The control cabinet under a robot arm has four corner posts. Low down, a member joins the two front posts, and an identical one joins the two at the rear.

Requirements, with heights from the floor:
1. The posts' facing sides are 470 mm apart. They are 80 mm deep, and their feet are at 225 mm.
2. The front opening, with its door frame, starts at 350 mm and rests on this member.
3. A floor tray fits between the two members, which leave it 570 mm in a cabinet 650 mm deep. Its upturned edge lies from 300 to 318 mm.
4. When the arm hits its turning stop, the frame is pushed sideways with 2.7 kN at 1,125 mm.
5. 400 a year.

Cabinet depth less tray leaves 80 mm, so each member is 40 deep. Its top is fixed at 350 mm. I am free in height, wall and section.

The front has a door and no panel to brace it, so the corners must resist the push. Shared between two posts that bend about their middle, 2.7 kN acting 805 mm above this member's centre makes 1.35 x 402 = 543 N m at each corner. A 40 x 60 x 2.5 hollow section on edge has a modulus of 7.4 cm³ and sees about 74 MPa, well inside S235.

With 60 mm of height it runs from 290 to 350 mm, so the tray's whole edge lies against a flat side and can be welded there. It is sawn square to 470 mm, has no holes and is painted with the cabinet.

The model, in FreeCAD:

```python
"""Front sill. It is drawn from one end along Z, with Y up; the origin is the middle of the section, 320 mm above the floor."""

import FreeCAD as App
import Part
from FreeCAD import Vector
 

CAB_W = 550
POST_W = 40
OPEN_W = CAB_W - 2 * POST_W


class Tube:
    """EN 10219 hollow section, along Z."""

    def __init__(self, w, h, wall, length):
        self.w = w
        self.h = h
        self.wall = wall
        self.length = length

    def corner(self):
        return 2 * self.wall


def rounded_bar(w, h, r, length):
    bar = Part.makeBox(w, h, length, Vector(-w / 2, -h / 2, 0))
    corners = [e for e in bar.Edges if e.BoundBox.ZLength > length / 2]
    return bar.makeFillet(r, corners)


FRONT_SILL = Tube(POST_W, 60, 2.5, OPEN_W)
size = FRONT_SILL

outside = rounded_bar(size.w, size.h, size.corner(), size.length)
inside = rounded_bar(size.w - 2 * size.wall, size.h - 2 * size.wall, size.corner() - size.wall, size.length)

result = outside.cut(inside)
Part.show(result)
```
